- Datum for all sizes: the wheel's axis and underside, z up.
- It takes a servo's drive at the third reduction and turns the last pinion, on the same axis.
- Driving pinion: 10 teeth, module 0.4, 20°, shift +0.45, tip 5.1 mm, 9 mm away, full teeth from z = -0.4 to 2.4.
- Last pinion: 10 teeth, module 0.5, shift +0.45, turned down to 5.2 mm from z = 0 to 2.4, with a shoulder at z = 0. It mustn't slip in the wheel.
- Opposite the driver, a 6.4 mm shaft stands 10.5 mm away.
- Below, a gear's face lies at z = -0.3; above, a bearing at z = 2.5.
- 0.85 N m at stall with reversals, about 216 rpm, greased.
- 50,000 needed yearly.

Room is the first limit: the shaft opposite leaves a radius of 7.3 mm. The centre distance asks for 35 teeth of module 0.4 with a shift of -0.45. Their tip circle is 14.3 mm, so 0.15 mm remains to the shaft.

At stall the teeth carry 0.85 N m / 7 mm = 121 N. The wheel is therefore as thick as the space sensibly allows, 2.2 mm, with 0.3 mm left on each side. It is 16MnCr5, with the teeth case hardened against wear and the core left tough for knocks.

It is turned from bar, drilled to 4.4 mm, broached, hobbed, hardened and blackened. Both faces are flat, so the hob passes straight through.

The star-shaped hole fits the pinion's turned-down teeth with a 0.01 mm press. Ten teeth share the torque, so a heavy press, which would close the pinion's running bore, isn't needed.

CAD program (build123d, mm):

```python
"""Third wheel."""

import math
from dataclasses import dataclass, replace
from build123d import *

@dataclass(frozen=True)
class Gear:
    """An involute spur gear with a tooth on +x."""
    module: float
    teeth: int
    shift: float
    tip_d: float
    pressure_angle: float = 20
    backlash: float = 0.01
    root_r: float = 0  # for moulded teeth; a hob leaves a fillet of its own

    @property
    def pitch_d(self):
        return self.module * self.teeth

    @property
    def root_d(self):
        return self.module * (self.teeth - 2.5 + 2 * self.shift)

    @property
    def base_d(self):
        return self.pitch_d * math.cos(math.radians(self.pressure_angle))

    def flank(self, d, tooth, side):
        """The point at diameter d on one side (1 or -1) of a tooth."""
        alpha, roll = math.radians(self.pressure_angle), math.acos(min(1, self.base_d / d))
        thick = self.module * (math.pi / 2 + 2 * self.shift * math.tan(alpha)) - self.backlash
        half = thick / self.pitch_d + math.tan(alpha) - alpha - math.tan(roll) + roll
        return polar(d / 2, 360 * tooth / self.teeth + side * math.degrees(half))


@dataclass(frozen=True)
class Cluster:
    """A compound gear: the pinion's teeth, turned down to a stub, are pressed into a star hole in the wheel."""
    wheel: Gear
    pinion: Gear
    wheel_z: tuple  # underside, top
    pinion_z: tuple  # both ends, stub included
    shoulder_z: float  # where the wheel seats on the full teeth
    stub_d: float
    pilot_d: float  # the hole that is broached to a star
    bore: float  # runs on its pin


def polar(r, angle):
    return r * math.cos(math.radians(angle)), r * math.sin(math.radians(angle))


PINION_BORE = 2.03  # a running fit on the 2 mm pins, with room for hardening and the wheel's press
THIRD = Cluster(Gear(0.4, 35, -0.45, 14.3), Gear(0.5, 10, 0.45, 6.4), (33.3, 35.5), (29.05, 35.7), 33.3, 5.2, 4.4, PINION_BORE)
STUB_PRESS = 0.01  # on a stub's tips and flanks: its teeth carry the torque, and its bore closes by a few microns only


def toothed(gear):
    """The outline of a gear."""
    start = max(gear.root_d, gear.base_d)
    steps = [start + (gear.tip_d - start) * f for f in (0, 0.15, 0.4, 0.7, 1)]
    with BuildLine() as tooth:
        for side in (-1, 1):
            Spline(*[gear.flank(d, 0, side) for d in steps])
            if gear.root_d < start:
                Line(gear.flank(gear.root_d, 0, side), gear.flank(start, 0, side))
        RadiusArc(gear.flank(gear.tip_d, 0, 1), gear.flank(gear.tip_d, 0, -1), gear.tip_d / 2)
        RadiusArc(gear.flank(gear.root_d, 1, -1), gear.flank(gear.root_d, 0, 1), gear.root_d / 2)
    edges = [edge.rotate(Axis.Z, 360 * k / gear.teeth) for k in range(gear.teeth) for edge in tooth.edges()]
    outline = Face(Wire(edges))
    roots = [corner for corner in outline.vertices() if math.hypot(corner.X, corner.Y) < gear.root_d / 2 + 0.01]
    return outline.fillet_2d(gear.root_r, roots) if gear.root_r else outline


def star_of(cluster):
    """The broached hole of a wheel, a light press fit on the pinion's stub teeth."""
    return replace(cluster.pinion, tip_d=cluster.stub_d - STUB_PRESS, backlash=cluster.pinion.backlash + STUB_PRESS)


cluster = THIRD

with BuildPart() as wheel:
    extrude(toothed(cluster.wheel), cluster.wheel_z[1] - cluster.wheel_z[0], dir=(0, 0, 1))
    with BuildSketch():
        add(toothed(star_of(cluster)))
        Circle(cluster.pilot_d / 2)
    extrude(amount=cluster.wheel_z[1] - cluster.wheel_z[0], dir=(0, 0, 1), mode=Mode.SUBTRACT)

result = wheel.part
```
